This bracket sets the gear centres in a toy drone's rotor drive: it holds the motor and both rotor bearings. Datum: rotor axis, heights from the body's parting plane, x outward.

- Motor: 7 mm can, 20 long, axis at x -10.65, shaft down, front face at -8.3. It runs hot and needs air.
- Two bronze bushes, 4 mm outside, 2 long, outer faces at -8.7 and +8.45.
- Pod: bosses at y ±12.8 end at -6.7, each with a 2.4 mm spigot. A cover clamps from below at -7.6. The upper bearing stands in a 5.6 mm hole.
- Below: a gear of 9.2 mm radius, top at -9.8, rising 0.3 in flight; a pinion 4.1 mm across, top at -9.1.
- Over the motor: a cap 11.6 mm long and 10.4 wide inside, centred at x -11.4.

Loads: 0.43 N lift, 5.8 mN m on the rotor, 0.7 N between the teeth. Damp storage must not loosen anything. Quantity: 400,000 a year.

Motor and bearings sit in one moulding, so no joint can shift the 10.65 mm between them. Acetal is chosen because damp hardly changes its size, which keeps the press fits tight.

The bushes go into the ends of a 5.5 mm tower. Each seat has six flats, 3.92 mm across, that give as the 4 mm bush is pressed in; a plain bore would need a closer tolerance.

The motor's seat grips the lower 10 mm of the can with four straight ribs, 6.9 mm across. Slits 2.2 mm wide let the seat spring open and let air reach the can. A 4.7 mm hole under it lets the pinion through as the motor is pushed in from above. The seat's lowest edge, at -9.1, stays 0.4 mm above the gear when that rises.

Two ears, 0.9 mm thick, fill the space between bosses and cover. One hole is round and locates the holder; the other is a slot 0.3 mm longer, for scatter in both mouldings. A web joins tower and seat.

CAD program (CadQuery, mm):

```python
"""Motor holder."""

import math
import cadquery as cq

DRAFT = 0.6
COVER_SCREW_Y = 12.8
RIB_T = 0.8
MODULE = 0.3
PINION_TEETH = 11
GEAR_TEETH = 60
MOTOR_X = -MODULE * (PINION_TEETH + GEAR_TEETH) / 2
MOTOR_D = 7
MOTOR_FACE = -8.3
PRESS = 0.08
MOTOR_PRESS = 0.1
BUSH_D = 4
BUSH_L = 2
TOWER_D = 5.5
TOWER_LOW = -8.7
TOWER_TOP = 8.45
EAR_Z, EAR_T, EAR_D, EAR_SLOT, SPIGOT_D = -7.6, 0.9, 3.9, 0.3, 2.4
MOTOR_SEAT_D = 8.75
MOTOR_SEAT_TOP = 1.7


def lean(height, angle=DRAFT):
    return abs(height) * math.tan(math.radians(angle))


def post(at, d, root, tip, draft=DRAFT):
    """A round boss, pin or hole, d across at its tip and wider toward its root."""
    way = 1 if tip > root else -1
    return cq.Solid.makeCone(d / 2 + lean(tip - root, draft), d / 2, abs(tip - root), cq.Vector(*at, root), cq.Vector(0, 0, way))


def bore(at, d, low, high):
    return cq.Solid.makeCylinder(d / 2, high - low, cq.Vector(*at, low))


def block(xs, ys, root, tip, draft=0):
    """A rib, pad or window over xs by ys at its tip, wider toward its root."""
    (x0, x1), (y0, y1), more, way = sorted(xs), sorted(ys), lean(tip - root, draft), 1 if tip > root else -1
    plane = cq.Plane(((x0 + x1) / 2, (y0 + y1) / 2, root), (1, 0, 0), (0, 0, way))
    return cq.Workplane(plane).rect(x1 - x0 + 2 * more, y1 - y0 + 2 * more).extrude(abs(tip - root), taper=draft)


def ribbed_seat(d, ribs, low, high, play=0.04):
    """A hole with flat ribs, which give where a round piece of diameter d is pressed in."""
    plane = cq.Workplane("XY", origin=(0, 0, low))
    flats = plane.polygon(ribs, (d - PRESS) / math.cos(math.pi / ribs)).extrude(high - low)
    return cq.Workplane("XY", origin=(0, 0, low)).circle((d + play) / 2).extrude(high - low).intersect(flats)


def holder_bores():
    """Formed from above: the upper bush's seat, the tower's bore and the motor's seat, whose four straight ribs grip half of the can."""
    at = (MOTOR_X, 0)
    rib = block((-0.5, 0.5), (-0.25, 0.25), MOTOR_FACE - 1, MOTOR_SEAT_TOP + 2, DRAFT).val()
    ribs = (
        cq.Workplane("XY", origin=(*at, 0))
        .polarArray(MOTOR_D / 2, 45, 360, 4)
        .eachpoint(lambda loc: rib.moved(loc), True)
    )
    seat = (
        cq.Workplane(obj=post(at, MOTOR_D + 0.15, MOTOR_SEAT_TOP + 1, MOTOR_FACE))
        .cut(ribs)
        .union(bore(at, MOTOR_D - MOTOR_PRESS, MOTOR_FACE, MOTOR_SEAT_TOP + 1))
        .union(cq.Solid.makeCone(MOTOR_D / 2 - 0.1, MOTOR_D / 2 + 0.3, 1.2, cq.Vector(*at, MOTOR_SEAT_TOP - 1)))  # lead-in
    )
    tower = (
        cq.Workplane(obj=post((0, 0), BUSH_D - 0.5, TOWER_TOP, TOWER_LOW + BUSH_L))
        .union(ribbed_seat(BUSH_D, 6, TOWER_TOP - BUSH_L, TOWER_TOP))
        .union(cq.Solid.makeCone(BUSH_D / 2 - 0.1, BUSH_D / 2 + 0.13, 0.4, cq.Vector(0, 0, TOWER_TOP - 0.4)))  # lead-in
    )
    return [seat, tower]


def ears(d):
    """One is round and locates the holder; the other is a slot, for the scatter of both mouldings."""
    return (
        cq.Workplane("XY", origin=(0, 0, EAR_Z))
        .moveTo(0, COVER_SCREW_Y)
        .circle(d / 2)
        .moveTo(0, -COVER_SCREW_Y)
        .slot2D(EAR_SLOT + d, d, 90)
        .extrude(EAR_T)
    )


at, top = (MOTOR_X, 0), EAR_Z + EAR_T
holder = (
    cq.Workplane("XY", origin=(0, 0, EAR_Z))
    .slot2D(2 * COVER_SCREW_Y + 2.8, 2.8, 90)
    .extrude(EAR_T)
    .union(ears(EAR_D))
    .union(block((MOTOR_X, 0), (-2, 2), EAR_Z, top))
    .union(post((0, 0), TOWER_D, EAR_Z, TOWER_TOP))
    .union(post((0, 0), TOWER_D + 0.1, EAR_Z, TOWER_LOW, 2))
    .union(post(at, MOTOR_SEAT_D, EAR_Z, MOTOR_SEAT_TOP))
    .union(post(at, MOTOR_SEAT_D - 0.5, EAR_Z, MOTOR_FACE - 0.8, 12))
    .union(block((MOTOR_X + 3, -2), (-RIB_T / 2, RIB_T / 2), top, MOTOR_SEAT_TOP - 3, DRAFT))  # web
)
for s in (1, -1):
    holder = holder.union(block((-RIB_T / 2, RIB_T / 2), (s * 2, s * 10.2), top, top + 1.2))
for hole in holder_bores():
    holder = holder.cut(hole)
holder = (
    holder.cut(block((MOTOR_X - 1.1, MOTOR_X + 1.1), (-6, 6), MOTOR_SEAT_TOP + 1, top + 1.5, 1))  # slits let the seat give, and air pass
    .cut(ribbed_seat(BUSH_D, 6, TOWER_LOW, TOWER_LOW + BUSH_L))
    .cut(cq.Solid.makeCone(BUSH_D / 2 + 0.13, BUSH_D / 2 - 0.1, 0.4, cq.Vector(0, 0, TOWER_LOW)))
    .cut(bore(at, 4.7, MOTOR_FACE - 1, MOTOR_FACE))
    .cut(ears(SPIGOT_D + 0.1))
)

result = holder
```
